- On a short circuit, a coil pulls this part toward a fixed core, and it drives a brass striker into the breaker's trip lever.
- Datum: the floor of the plastic tube in which it slides.
- Tube: 4.92 mm bore at the floor, widening toward the core.
- Core: its face is at 13.5 mm, 5 mm across with a 3 mm hole. The stroke must be 3.5 mm.
- Yoke: its steel leg surrounds the tube from 2.1 to 3.1 mm and feeds the magnetic flux in.
- Striker: a 1.5 mm pin with a head 2.8 mm across and 0.6 mm thick. It stands on the end toward the core and passes through the core's hole.
- Return spring: 2.8 mm outside, inside the core's hole. It presses on the striker's head with 1.6 N at rest.
- Quantity: 300,000 a year. It should still slide freely after 10,000 switchings.

It has to be soft magnetic steel and as thick as the tube allows, since the pull grows with the area facing the core. Low-carbon C10C suits that, and a short plain slug can be cold headed without cutting.

- **Diameter:** 4.7 mm, which leaves 0.22 mm in the narrowest part of the bore.
- **Length:** 10 mm. With the core's face at 13.5 mm this gives the 3.5 mm stroke. At rest the plunger passes right through the yoke's leg, and it stays partly within it for the first 3.1 mm of travel.
- **Recess:** 2.9 mm across and 0.6 mm deep in the end toward the core. It centres the striker's head and takes it flush, so the 0.9 mm rim can meet the core squarely. The spring holds the head there, so no joint is needed.
- **Rear edge:** bevelled 0.2 x 0.3 mm.
- **Surface:** 5 µm of zinc against rust, which would make it stick in the tube.

It weighs 1.3 g (170 mm³ of steel).

The part in CadQuery (millimetres):

```python
"""Plunger. Z points toward the core, with Z = 0 at the end that meets it; at rest the tube's floor is at Z = -10."""

import cadquery as cq

PLUNGER_L = 10
STRIKER_IN = 0.6
PLUNGER_SECTION = [(0, -PLUNGER_L), (2.15, -PLUNGER_L), (2.35, 0.3 - PLUNGER_L), (2.35, 0), (1.45, 0), (1.45, -STRIKER_IN), (0, -STRIKER_IN)]

result = (
    cq.Workplane("XZ")
    .polyline(PLUNGER_SECTION)
    .close()
    .revolve(360, (0, 0, 0), (0, 1, 0))
)
```
